- Holds the leads that run lengthwise through a robot's hull, so that they can't chafe or drop on the circuit boards below.
- The hull's two side walls are 268 mm apart inside. Each has one 5.5 mm hole, the two in line; take that line as datum.
- Leads from 3 to 9 mm thick cross 17 mm above the datum, in positions that differ along the hull. Each needs a cable tie of its own, anywhere within 104 mm of the middle.
- It must come out with a tool on the outside of the hull only.
- Load: the weight of the leads, with the jolts of driving over kerbs.
- Yearly need: 120.

A strip of 3 mm 5052 sheet, 18 mm wide, spans the hull and is folded down at both ends. Laser and brake make it without tooling, and this alloy bends without cracking.

The end flanges stand 0.4 mm clear of each wall, so the bar slides in. They spring out to the wall as the screws tighten. Nobody can hold a nut inside, so each flange has a 6.4 mm hole for a self-clinching M5 nut on the datum line.

The top face lies 17 mm above that line, where the leads cross. It has 18 slots, 4 × 8 mm, at 13 mm pitch. A tie goes down one slot and up the next, round the 9 mm land between them, so a lead can be held at any step out to 104 mm from the middle. The slots leave 5 mm of metal at each edge of the strip.

The part in FreeCAD (millimetres):

```python
"""Lacing bar. Across the hull; the leads are tied to it."""

import FreeCAD as App
import Part
from FreeCAD import Vector

X = Vector(1, 0, 0)
Y = Vector(0, 1, 0)
CLINCH = {3: 4.2, 5: 6.4, 6: 8.7}  # holes for self-clinching nuts
SLIDE_IN = 0.4  # at each side of a folded piece between two walls; its flanges spring out to their screws
HULL_Y = 140
HULL_WALL = 6
HULL_IN = HULL_Y - HULL_WALL
FLANGE_Y = HULL_IN - SLIDE_IN
LACING_RISE = 17
LACING_PITCH = 13
WIDTH = 18
THICKNESS = 3
BEND_RADIUS = 4  # inside


def bend(shape, z, radius):
    """Round the two edges across the bar at height z."""
    edges = [
        e for e in shape.Edges
        if abs(e.BoundBox.XLength - WIDTH) < 0.01 and abs(e.CenterOfMass.z - z) < 0.01
    ]
    return shape.makeFillet(radius, edges)


# Sheet folded down at both ends
inner_y = FLANGE_Y - THICKNESS
inner_z = LACING_RISE - THICKNESS
corners = [
    (FLANGE_Y, -9),
    (FLANGE_Y, LACING_RISE),
    (-FLANGE_Y, LACING_RISE),
    (-FLANGE_Y, -9),
    (-inner_y, -9),
    (-inner_y, inner_z),
    (inner_y, inner_z),
    (inner_y, -9),
]
points = [Vector(-WIDTH / 2, y, z) for y, z in corners]
profile = Part.Face(Part.makePolygon(points + points[:1]))
bar = profile.extrude(X * WIDTH)
bar = bend(bar, inner_z, BEND_RADIUS)
bar = bend(bar, LACING_RISE, BEND_RADIUS + THICKNESS)

# Clinch nut holes in both flanges
bar = bar.cut(Part.makeCylinder(CLINCH[5] / 2, 2 * HULL_IN, Vector(0, -HULL_IN, 0), Y))

# Lacing slots
slots = [
    Part.makeBox(8, 4, 6, Vector(-4, (k - 8.5) * LACING_PITCH - 2, LACING_RISE - 3))
    for k in range(18)
]
bar = bar.cut(Part.makeCompound(slots))

result = bar.removeSplitter()
Part.show(result)
```
